- Two of these hold a battery tray above the floor plate of a mobile robot, so that an axle can pass between tray and floor.
- Floor plate: 4.76 mm S235, level.
- Tray: sheet steel, 280 mm long and 274.8 mm wide, its flat underside 56.24 mm above the floor plate's top. The bearers stand across the robot, 128 mm ahead of and behind the tray's middle.
- Load: a 13.5 kg pack, braked at 1.83 m/s² along the robot.
- The bearer must find its own place and stand upright before it is fixed for good.
- Dry indoor use; 800 a year.

Standing a flat plate on edge is enough here. Each bearer is a 220 x 56.24 mm rectangle of 3.04 mm S235, laser-cut and welded to floor and tray. The pack's weight runs straight down the sheet. Braking gives 13.5 x 1.83 = 25 N, half on each bearer. At 56 mm height that is 0.7 N m on a section modulus of 339 mm³, about 2 MPa, so a bent foot or a rib would add work and nothing else.

Two tabs, 30 mm wide and 70 mm each side of the middle, drop into slots in the floor plate. They place the bearer and hold it upright for welding without a jig. They are 4.26 mm long in a 4.76 mm plate, so they end 0.5 mm short of the underside and nothing stands out below the robot.

CAD program (CadQuery, mm):

```python
"""Tray bearer. Stands on edge, x across the robot and y up from the base plate."""

import cadquery as cq

T3 = 3.04
T5 = 4.76
BOTH = (-1, 1)  # left and right, or front and rear
BASE_Z = 32
BASE_TOP = BASE_Z + T5
TAB_L = 30
TAB_SHORT = 0.5
PIVOT_Z = 75
PIVOT_D = 30
BATTERY_Z = PIVOT_Z + PIVOT_D / 2 + 3
BEARER_W = 220
BEARER_TAB_Y = 70


def tabs(points, into):
    """Tabs, each from a point on the plate's edge toward -y; into is the thickness of the plate that takes them."""
    length = into - TAB_SHORT
    return (
        cq.Workplane("XY")
        .pushPoints([(x, y - length / 2) for x, y in points])
        .rect(TAB_L, length)
        .extrude(T3)
    )


bearer = (
    cq.Workplane("XY")
    .box(BEARER_W, BATTERY_Z - BASE_TOP, T3, centered=(True, False, False))
    .union(tabs([(s * BEARER_TAB_Y, 0) for s in BOTH], T5))
)

result = bearer
```
